Behind the clear front of a toy robot, this opaque panel carries the display gears and three 3 mm lamps and hides the drive. From the chest gear's axis in the case's seam plane (x to the toy's left, z up), gears with 5.6 mm bores turn at (0, 35.3), (4.9, 53.1), (±13.5, 71.2), (-20.8, 15.6) and (22.0, 13.8), their hindmost faces about 13.5 mm ahead of the seam, or 16.7 mm for the last two; an idler 2.9 mm thick and 11.9 mm across, its back also at 16.7 mm, turns at (9.2, 21.6) on a 2 mm headed pin fitted from behind, and a 5 mm shaft passes through at the datum. Lamps sit at (0, 81), (-12.5, 22.5) and (23.5, 1.3), the rear shell offers 2.76 mm holes at the seam at (±21.5, 89) and (±19.3, 30.5), links swing up to 14 mm ahead of the seam behind the chest, but only 10 mm behind the last lamp, and 100,000 are needed a year. The idler meshes with gears 38.9 mm across at the datum and 24.9 mm across at (0, 35.3), and the one at (22.0, 13.8), 16.9 mm across, turns close beside it. Between the links stands the gearbox, 33 mm wide down to 29 mm below the datum and up to 13.7 mm ahead of the seam; lower down it is a tail 13.6 mm wide and up to 11.5 mm ahead of the seam, from which an 8.6 mm boss round its hip pin stands out on each side, 7 mm ahead of the seam and 37 mm below the datum. The case's 4.3 mm screw bosses pass the head at (±34.3, 72), the shoulders at (±27.3, 34.3) and the waist at (±25, -22).

The panel is seen, carries only light gears and has many posts, so it is one ABS moulding in its final colour, with 1.6 mm walls.

Its face steps with the two gear planes: 13 mm ahead of the seam in the head and 16.3 mm at the chest. Each post has a 6.8 mm collar, 0.4 mm high, so a gear rubs there and not on the face. The posts are 5.4 mm across for a 5.6 mm bore, and a 3 mm core keeps their walls thin.

The idler's pin comes from behind, so a hood reaches over that gear and holds the pin in a 1.97 mm hole. Chest and shoulders are shallow, with a rim 9 mm ahead of the seam, and the chest's lower walls are cut away for the links. Four 2.6 mm pegs locate the panel in the rear shell. The lamps sit in 3.05 mm sockets, one on a turret 3 mm high that lifts its leads away from the links.

The model, in build123d:

```python
"""Inner body.

The origin lies in the seam plane, 141 mm below the brief's datum: x to the toy's left, y to its back, z up.
"""

import math
from build123d import *

CUT = Mode.SUBTRACT
FRONT = -1
WALL = 1.6
DRAFT, SHUT_OFF = 1, 3  # degrees; the second where steel shuts on steel
GLUE = 0.05
HEAD_Z = 213.5
CHEST_Z = 141
HIP_Z = 104
HIP_Y = -7
HIP = (HIP_Y, HIP_Z)
HIP_D = 5
AXLE_D = 2
PIN_BOSS_WALL = 1.8


def polar(centre, radius, angle):
    return centre[0] + radius * math.cos(math.radians(angle)), centre[1] + radius * math.sin(math.radians(angle))


CHEST_T = 37
SIDE_T = 15
IDLER_T = 10
NECK_T = 23
NECK_PINION_T = 10
CHIN_T = 27
EYE_PINION_T = 13
SHOW_M = 1
SHOW_T = 2.9
SHOW_GAP = 0.4
FACE_Y, CHEST_Y = -13, -16.3  # the inner body's front, behind the rear and the front plane
POST_D = 5.4
CHEST = 0, CHEST_Z
RIGHT_WAY, LEFT_WAY, CHIN_WAY = 143, 32, 74.5
RIGHT_SIDE, LEFT_SIDE = (polar(CHEST, SHOW_M * (CHEST_T + SIDE_T) / 2, way) for way in (RIGHT_WAY, LEFT_WAY))
NECK = 0, 176.3
CHIN = polar(NECK, SHOW_M * (NECK_PINION_T + CHIN_T) / 2, CHIN_WAY)
EYE_X = 13.5
EYE_Z = CHIN[1] + math.sqrt((SHOW_M * (CHIN_T + EYE_PINION_T) / 2) ** 2 - (EYE_X - CHIN[0]) ** 2)
RIGHT_EYE, LEFT_EYE = (-EYE_X, EYE_Z), (EYE_X, EYE_Z)
IDLER_LOW, IDLER_HIGH, NECK_RISE = SHOW_M * (CHEST_T + IDLER_T) / 2, SHOW_M * (NECK_T + IDLER_T) / 2, NECK[1] - CHEST_Z
IDLER = polar(CHEST, IDLER_LOW, 90 - math.degrees(math.acos((IDLER_LOW**2 + NECK_RISE**2 - IDLER_HIGH**2) / (2 * IDLER_LOW * NECK_RISE))))
GEAR_FACE = CHEST_Y - SHOW_GAP - SHOW_T
POSTS = [(NECK, FACE_Y, GEAR_FACE), (CHIN, FACE_Y, CHEST_Y + 0.1), (RIGHT_EYE, FACE_Y, GEAR_FACE + 0.3), (LEFT_EYE, FACE_Y, GEAR_FACE + 0.3),
         (RIGHT_SIDE, CHEST_Y, GEAR_FACE), (LEFT_SIDE, CHEST_Y, GEAR_FACE)]  # place, foot and top
HOOD_Y = GEAR_FACE - SHOW_GAP
LAMPS = [(0, 222, FACE_Y), (-12.5, 163.5, CHEST_Y), (23.5, 142.3, CHEST_Y - 3)]  # place and seat; the last stands on a turret, which keeps its leads 3 mm off the links
LUG_SCREW = 34.3, 213
BODY_PEGS = [(s * x, z) for x, z in ((21.5, 230), (19.3, 171.5)) for s in (1, -1)]
PEG_D, CHEST_RIM = 2.6, -9
LED_D = 3


def level(axis, height):
    return {"x": Plane.YZ.offset(height), "y": Plane.XZ.offset(-height), "z": Plane.XY.offset(height)}[axis]


def rect(u0, u1, v0, v1, radius=0):
    return [(u, v, radius) for u, v in ((u0, v0), (u1, v0), (u1, v1), (u0, v1))]


def both(half):
    """A symmetric outline from its half."""
    return [*half, *((-c[0], *c[1:]) for c in half[::-1] if c[0])]


def outline(corners, inset=0):
    """A closed wire through corners (u, v) or (u, v, radius), moved inward by inset."""
    points = [Vector(*c[:2]) for c in corners]
    hand = math.copysign(1, sum(a.cross(b).Z for a, b in zip(points, points[1:] + points[:1])))
    ends = []
    for k, corner in enumerate(corners):
        come, go = (points[k] - points[k - 1]).normalized(), (points[(k + 1) % len(points)] - points[k]).normalized()
        turn = math.atan2(come.cross(go).Z, come.dot(go))
        at = points[k] + Vector(-come.Y - go.Y, come.X + go.X) * (hand * inset / (1 + math.cos(turn)))
        if len(corner) > 2 and corner[2]:
            radius = max(corner[2] - inset * math.copysign(1, turn * hand), 0.2)
            reach = radius * math.tan(abs(turn) / 2)
            ends.append((at - come * reach, at + (go - come).normalized() * (radius / math.cos(turn / 2) - radius), at + go * reach))
        else:
            ends.append((at,))
    edges = []
    for here, after in zip(ends, ends[1:] + ends[:1]):
        if len(here) > 1:
            edges.append(Edge.make_three_point_arc(*here))
        edges.append(Edge.make_line(here[-1], after[0]))
    return Wire(edges)


def tiers(axis, corners, *steps):
    """An outline drawn along the axis through steps (height, inset): drafted walls and bevels."""
    return Solid.make_loft([level(axis, height) * outline(corners, inset) for height, inset in steps], ruled=True)


def slab(axis, corners, start, end, draft=DRAFT, inset=0):
    """An outline extruded from start to end, narrowing by the draft (widening if that is negative)."""
    if not draft:
        return Solid.extrude(Face(level(axis, start) * outline(corners, inset)), level(axis, end).origin - level(axis, start).origin)
    return tiers(axis, corners, (start, inset), (end, inset + abs(end - start) * math.tan(math.radians(draft))))


def turned(axis, centre, profile):
    """A profile of corners (radius, height[, corner radius]) revolved about the axis through centre."""
    way = Vector(*(float(axis == a) for a in "xyz"))
    origin = level(axis, 0).from_local_coords(centre)
    out = level(axis, 0).x_dir * 0.6 + level(axis, 0).y_dir * 0.8
    return Solid.revolve(Face(Plane(origin, x_dir=out, z_dir=out.cross(way)) * outline(profile)), 360, Axis(origin, way))


def rod(axis, centre, diameter, start, end, draft=0.5):
    """A pin, boss or hole of that diameter at start, narrowing toward end by the draft (widening if that is negative)."""
    return turned(axis, centre, [(0, start), (diameter / 2, start), (diameter / 2 - abs(end - start) * math.tan(math.radians(draft)), end), (0, end)])


def boss_notch(pin, diameter, way, play=0.15):
    """The notch, running that way along y from the seam, by which a wall of the crotch is pushed over the gearbox's boss round that pin."""
    r, start = diameter / 2 + PIN_BOSS_WALL + play, -2 * way
    flare = abs(pin[0] + way * r - start) * math.tan(math.radians(SHUT_OFF))
    return slab("x", [(start, HIP_Z - r - flare), (pin[0] + way * r, HIP_Z - r, r - 0.1), (pin[0] + way * r, HIP_Z + r, r - 0.1), (start, HIP_Z + r + flare)], -12, 12, 0)


INNER_SHOULDERS = both([(29.5, 150), (29.5, 171, 1), (24.3, 171.8, 1), (24.3, 176.5, 1), (16, 176.5, 1), (16, 196)])
INNER_CHEST = both([(15.8, 111.5, 1), (16.2, 120.5, 0.8), (19.5, 121.5, 1), (24.7, 131, 3), (29.8, 146, 6), (29.8, 168, 1.5)])


def inner_bodies(wall=0):
    """Head, shoulders, chest and crotch of the inner body. Chest and shoulders are shallow, to clear the links behind them."""
    rim, back = (1, 1) if wall else (-0.3, CHEST_RIM)
    inset = wall - (back - CHEST_RIM) * math.tan(math.radians(DRAFT))
    head = turned("y", (0, HEAD_Z), [(0, rim), (32 - wall, rim), (31.7 - wall, FACE_Y + wall, 2.5 - wall), (0, FACE_Y + wall)])
    scallops = [rod("y", (s * LUG_SCREW[0], LUG_SCREW[1]), 9.6 + 2 * wall, 2, -20, -1) for s in (1, -1)]
    return [head.cut(*scallops), slab("y", INNER_SHOULDERS, back, FACE_Y + wall, inset=inset), slab("y", INNER_CHEST, back, CHEST_Y + wall, inset=inset),
            tiers("y", both([(8.5, 88.2, 4), (8.9, 116)]), (rim, wall), (-11, wall + 0.2), (CHEST_Y + wall, wall / 2 + 2))]


def idler_pocket():
    return rod("y", IDLER, SHOW_M * (IDLER_T + 2) + 1.3, FACE_Y + 2, HOOD_Y, SHUT_OFF)


def inner_openings():
    """Where the inner body's walls make way for gearbox, links and idler."""
    return [slab("y", rect(-40, 40, 110.3, 132.2), 2, CHEST_Y + WALL, SHUT_OFF), slab("y", rect(-20, 20, HIP_Z, 114), 2, HIP_Y, SHUT_OFF), boss_notch(HIP, HIP_D, FRONT, 0.3), idler_pocket()]


def lamp_turret(wall=0):
    x, z, seat = LAMPS[-1]
    return rod("y", (x, z), 4.2, CHEST_Y + 2, seat + WALL, 1) if wall else rod("y", (x, z), 6.6, CHEST_Y + 0.5, seat, 2)


motifs = [((-10.5, 235), FACE_Y), ((10.5, 235), FACE_Y), ((-15.3, 194.2), FACE_Y), ((0, 116), CHEST_Y)]
rings = [((23, 202.5), FACE_Y, 2.5), ((-10.5, 120.5), CHEST_Y, 2), ((10.5, 120.5), CHEST_Y, 2)]
tips = [rod("y", at, SHOW_M * (teeth + 2) + 0.6, CHEST_Y + 3, -30, -1) for at, teeth in ((CHEST, CHEST_T), (NECK, NECK_T), (LEFT_SIDE, SIDE_T + 2))]
with BuildPart() as core:
    add(inner_bodies())
    add(rod("y", IDLER, 15.9, FACE_Y + 0.5, HOOD_Y - 1.4, 1).cut(*tips))  # hood over the idler
    add(lamp_turret())
    add([*inner_bodies(WALL), lamp_turret(WALL)], mode=CUT)
    add(inner_openings(), mode=CUT)
    add(rod("y", IDLER, 4.6, HOOD_Y - 0.5, HOOD_Y - 3.4, 1))
    add(rod("y", IDLER, AXLE_D - 0.03, HOOD_Y + 1, HOOD_Y - 2.5, 0), mode=CUT)
    for at, floor, top in POSTS:
        add([rod("y", at, 6.8, floor + 0.5, floor - SHOW_GAP, 0), rod("y", at, POST_D, floor, top)])
        add([rod("y", at, 3, floor + WALL + 0.1, top + 2, 1), slab("y", rect(at[0] - 3.5, at[0] + 3.5, at[1] - 0.5, at[1] + 0.5), top - 1, top + 0.9, 0)], mode=CUT)
    for at, floor in motifs:  # embossed gears
        add(slab("y", [polar(at, r, 45 * k + a) for k in range(8) for r, a in ((3.5, -18), (5.3, -5), (5.3, 5), (3.5, 18))], floor + 0.05, floor - 0.6, 25))
        add(rod("y", at, 4.8, floor - 0.7, floor - 0.05, 40), mode=CUT)
    for at, floor, r in rings:
        add(turned("y", at, [(r - 0.9, floor + 0.05), (r, floor + 0.05), (r - 0.25, floor - 0.3), (r - 0.65, floor - 0.3)]))
    add([slab("y", rect(s * 12.8, s * 15.3, z - 0.45, z + 0.45), FACE_Y + 0.05, FACE_Y - 0.3, 25) for z in (177.5, 179, 180.5) for s in (1, -1)])  # the neck's ribs
    add([slab("y", rect(s * 8, s * 14.5, 112.8, 116.8, 0.8), CHEST_Y + 0.05, CHEST_Y - 0.5, 35) for s in (1, -1)])  # the belt's blocks
    add([slab("y", rect(s * x - 1.3, s * x + 1.3, 169.5, 175, 0.9), FACE_Y + 0.05, FACE_Y - 0.6, 40) for x in (17.5, 21.5) for s in (1, -1)])
    add(slab("y", both([(4.4, 93.6, 1.2), (5.4, 96, 1.2), (3.4, 102, 1.2), (2.2, 103), (2.2, 108.5)]), CHEST_Y + 0.05, CHEST_Y - 0.8, 40))
    add([turned("y", at, [(0, FACE_Y + 1), (2, FACE_Y + 1), (1.85, 0), (PEG_D / 2, 0), (PEG_D / 2, 2.8), (1, 3.2), (0, 3.2)]) for at in BODY_PEGS])  # pegs into the rear shell
    add(rod("y", CHEST, 5.15, -10, -20, 0), mode=CUT)
    add([rod("y", (x, z), LED_D + GLUE, floor + 3, floor - 1, 0) for x, z, floor in LAMPS], mode=CUT)  # sockets for 3 mm LEDs

result = core.part
```
